Background: a cage of two upright side frames protects a racing quadcopter's boards. This is the right one; 3,000 a year.

Side view, mm from the boards' centre (forward) and the deck (up); depths from its inner face.
- Feet: M3 screws from below at 44 and −35.3, reaching 4 to 4.65 in.
- Top plate at height 39.7: M2.5 screws at 22.2 and −10.8.
- Cross posts, 5 in diameter, meet the inner face at (29.3, 35.6), (50.3, 14), (−17.9, 35.6) and (−38, 13.4). M3 screws enter them from outside.
- Two 1.5 thick side plates, outer edges of radius 19.9 about (34.3, 18.7) and (−22.9, 18.7), sit with their inner faces at depth 3.6 under the post screws.
- Boards fill −18 to 18, up to 25 high.
- Load: 50 N down anywhere on top. Wet grass.

The rail has to span the boards, so it is two arches joined by a bar, each ending in a foot. The band is 6 mm deep and 5 mm thick.

Its worst section is at the rear top screw, where the bore leaves 2.5 mm of the thickness. There 50 N gives 847 N mm / 15 mm³ = 56 MPa. 7075-T6, at about 500 MPa yield, takes that easily. It also suits the feet, where an M3 thread leaves only 1 mm of wall on each side. Anodising keeps the wet off.

I mill it flat. The recesses are 1.4 mm deep, so the side plates come level with the 0.9 mm rim around them or just above. Bosses of 3.3 mm radius back up the post screws. A groove 3 mm deep lightens the bar and stops short of the M2.5 threads, which are tapped right through. The feet are tapped 6.3 mm deep, so the screws can't bottom.

The model, in CadQuery:

```python
"""Right rail. Inner face on z = 0."""

import math
import cadquery as cq

CHEEK_T = 1.5
M3, M3_PITCH, M3_CORE, M3_CLEAR = 3, 0.5, 2.5, 3.2
M25 = 2.5
RAIL_GAP, RAIL_T = 21, 5
RAIL_X = (RAIL_GAP + RAIL_T) / 2
FRONT_FOOT, REAR_FOOT = (RAIL_X, 44), (RAIL_X, -35.3)
CAGE_MID = 5.7
ARCH_SPAN, ARCH_Y, ARCH_R, BAND = 57.2, 18.7, 21, 6
FRONT_ARCH, REAR_ARCH = (CAGE_MID + ARCH_SPAN / 2, ARCH_Y), (CAGE_MID - ARCH_SPAN / 2, ARCH_Y)
RAIL_H = ARCH_Y + ARCH_R
FOOT_L, HEEL_H = 6.2, 5.8
NOSE_END, TAIL_END, KNEE_R = -22, 195, 14  # where the arches run into the legs
RIM = 0.9
EDGE_BREAK = 0.4
RECESS_BREAK = 0.2
SEAT_DEPTH = CHEEK_T - 0.1  # the thinnest sheet still comes level with the rim
UPPER_SPAN, UPPER_Y = 47.2, 35.6
FRONT_POSTS = [(CAGE_MID + UPPER_SPAN / 2, UPPER_Y), (50.3, 14)]
REAR_POSTS = [(CAGE_MID - UPPER_SPAN / 2, UPPER_Y), (-38, 13.4)]
BOSS_R, BOSS_BLEND = 3.3, 2.6  # round the standoff screws, behind the cheeks
FRONT_LEG, REAR_LEG = (43, 8.8, 3), (-34, 8.4, 3)  # inner edges, over the ends of the foot holes
GROOVE_L, GROOVE_W, GROOVE_DEPTH = 28.8, 3.2, 3
GROOVE_AT = (CAGE_MID, RAIL_H - BAND / 2)
TOP_SCREW_SPAN = 33
TOP_SCREWS = [CAGE_MID - TOP_SCREW_SPAN / 2, CAGE_MID + TOP_SCREW_SPAN / 2]
FEET = [REAR_FOOT[1], FRONT_FOOT[1]]
FOOT_THREAD, FOOT_MOUTH = 4.8, 3.2  # full thread and countersink; the screw goes 4 in, 4.65 at most
FOOT_TAPPED = FOOT_THREAD + 3 * M3_PITCH  # with the tap's lead
FOOT_DRILL, DRILL_ANGLE = FOOT_TAPPED + 1.5 * M3_PITCH, 140  # the hole opens into the seat behind the cheek, and drains there when anodising
CHEEK_LEAN = 3  # the top edges fall toward the middle
FRONT_SEAT = [(49.7, 6.3, 2), (37, 3.8), (22.8, 32.6), (24.7, 38.3, 2)]
REAR_SEAT = [(-38.2, 5.2, 2), (-29, 4.4), (-11.9, 32.6), (-14, 38.3, 2)]


def polar(centre, radius, angle):
    return centre[0] + radius * math.cos(math.radians(angle)), centre[1] + radius * math.sin(math.radians(angle))


def point(d):
    """Length of a drill's point."""
    return d / 2 / math.tan(math.radians(DRILL_ANGLE / 2))


def spots(corners):
    return [c[:2] for c in corners]


def arched(*runs):
    """A closed outline of runs: (centre, radius, from angle, to angle, blends at the arc's two ends, corners that follow)."""
    rounds = []
    outline = cq.Workplane("XY").moveTo(*polar(*runs[0][:3]))
    for (centre, radius, start, end, blends, corners), following in zip(runs, runs[1:] + runs[:1]):
        outline = outline.threePointArc(polar(centre, radius, (start + end) / 2), polar(centre, radius, end))
        for spot in [*spots(corners), polar(*following[:3])]:
            outline = outline.lineTo(*spot)
        rounds += [c for c in corners if len(c) == 3] + [(*polar(centre, radius, a), r) for a, r in zip((start, end), blends) if r]
    face = cq.Face.makeFromWires(outline.close().val())
    for x, y, radius in rounds:
        corner = min(face.Vertices(), key=lambda v: math.dist((v.X, v.Y), (x, y)))
        face = face.fillet2D(radius, [corner])
    return face.outerWire()


def prism(outline, height):
    return cq.Workplane("XY").add(outline).toPending().extrude(height)


def rail_outline():
    """Side of a rail: two arches on one bar, each ending in a foot."""
    front_toe, front_heel = FRONT_FOOT[1] + FOOT_L / 2, FRONT_FOOT[1] - FOOT_L / 2
    rear_toe, rear_heel = REAR_FOOT[1] - FOOT_L / 2, REAR_FOOT[1] + FOOT_L / 2
    band = arched((FRONT_ARCH, ARCH_R, 90, NOSE_END, (0, KNEE_R), [(front_toe, 0), (front_heel, 0), (front_heel, HEEL_H), FRONT_LEG]),
                  (FRONT_ARCH, ARCH_R - BAND, NOSE_END, 90, (), []),
                  (REAR_ARCH, ARCH_R - BAND, 90, TAIL_END, (), [REAR_LEG, (rear_heel, HEEL_H), (rear_heel, 0), (rear_toe, 0)]),
                  (REAR_ARCH, ARCH_R, TAIL_END, 90, (KNEE_R, 0), []))
    posts = FRONT_POSTS + REAR_POSTS
    bosses = cq.Workplane("XY").pushPoints(posts).circle(BOSS_R).extrude(RAIL_T)
    side = prism(band, RAIL_T).union(bosses).faces("<Z").val()
    necks = [v for v in side.Vertices()
             if band.distance(v) < 0.01 and any(abs(math.dist((v.X, v.Y), p) - BOSS_R) < 0.01 for p in posts)]
    return side.fillet2D(BOSS_BLEND, necks).outerWire()


def cheek_seats():
    """The recesses in which the cheeks lie; both are open toward the inside of the arch."""
    return [arched((FRONT_ARCH, ARCH_R - RIM, 90 + CHEEK_LEAN, NOSE_END, (0, KNEE_R), FRONT_SEAT)),
            arched((REAR_ARCH, ARCH_R - RIM, 90 - CHEEK_LEAN, TAIL_END, (0, KNEE_R), REAR_SEAT))]


def rail_groove():
    return cq.Workplane("XY").pushPoints([GROOVE_AT]).slot2D(GROOVE_L, GROOVE_W).val()


def grown(outline, size):
    """An outline of lines and arcs with each edge moved outward and the corners mitred."""
    face, edges = cq.Face.makeFromWires(outline), outline.Edges()

    def normal(edge, at):
        tangent = edge.tangentAt(at)
        return cq.Vector(tangent.y, -tangent.x, 0)

    ends = []
    sides = []
    for edge in edges:
        probe = edge.positionAt(0.5) + normal(edge, 0.5) * 0.01
        out = 1 if face.distance(cq.Vertex.makeVertex(*probe.toTuple())) > 0.001 else -1
        sides.append(out)
        ends += [(edge.positionAt(at), normal(edge, at) * out) for at in (0, 1)]

    def corner(spot):
        total = cq.Vector(0, 0, 0)
        for end, outward in ends:
            if (end - spot).Length < 1e-4:
                total = total + outward
        return spot + total * (2 * size / total.dot(total))

    moved = []
    for edge, out in zip(edges, sides):
        start, end = corner(edge.positionAt(0)), corner(edge.positionAt(1))
        if edge.geomType() == "LINE":
            moved.append(cq.Edge.makeLine(start, end))
        else:
            middle = edge.positionAt(0.5) + normal(edge, 0.5) * (out * size)
            moved.append(cq.Edge.makeThreePointArc(start, middle, end))
    return cq.Wire.assembleEdges(moved)


def flared(outline, z, size):
    """What a 45 degree chamfer takes off round the mouth of a recess that opens upward at z."""
    floor = grown(outline, 0).moved(cq.Location((0, 0, z - size)))
    mouth = grown(outline, size).moved(cq.Location((0, 0, z)))
    return cq.Workplane(obj=cq.Solid.makeLoft([floor, mouth], True))


side, recesses = rail_outline(), [*((seat, SEAT_DEPTH) for seat in cheek_seats()), (rail_groove(), GROOVE_DEPTH)]
rail = prism(side, RAIL_T).faces("|Z").edges().chamfer(EDGE_BREAK)
for recess, depth in recesses:
    rail = rail.cut(prism(recess, depth).translate((0, 0, RAIL_T - depth)))
    rail = rail.cut(flared(recess, RAIL_T, RECESS_BREAK))
rail = rail.cut(cq.Workplane("XY").pushPoints(FRONT_POSTS + REAR_POSTS).circle(M3_CLEAR / 2).extrude(RAIL_T))
rail = rail.cut(
    cq.Workplane("XZ", origin=(0, RAIL_H, RAIL_T / 2))
    .pushPoints([(x, 0) for x in TOP_SCREWS])
    .circle(M25 / 2)
    .extrude(BAND)  # tapped right through the bar
)
for x in FEET:
    foot_hole = (
        cq.Workplane("XY", origin=(x, 0, RAIL_T / 2))  # M3 for the foot screw
        .polyline([(0, 0), (FOOT_MOUTH / 2, 0), (M3 / 2, (FOOT_MOUTH - M3) / 2), (M3 / 2, FOOT_TAPPED), (M3_CORE / 2, FOOT_TAPPED),
                   (M3_CORE / 2, FOOT_DRILL), (0, FOOT_DRILL + point(M3_CORE))])
        .close()
        .revolve(360, (0, 0, 0), (0, 1, 0))
    )
    rail = rail.cut(foot_hole)

result = rail
```
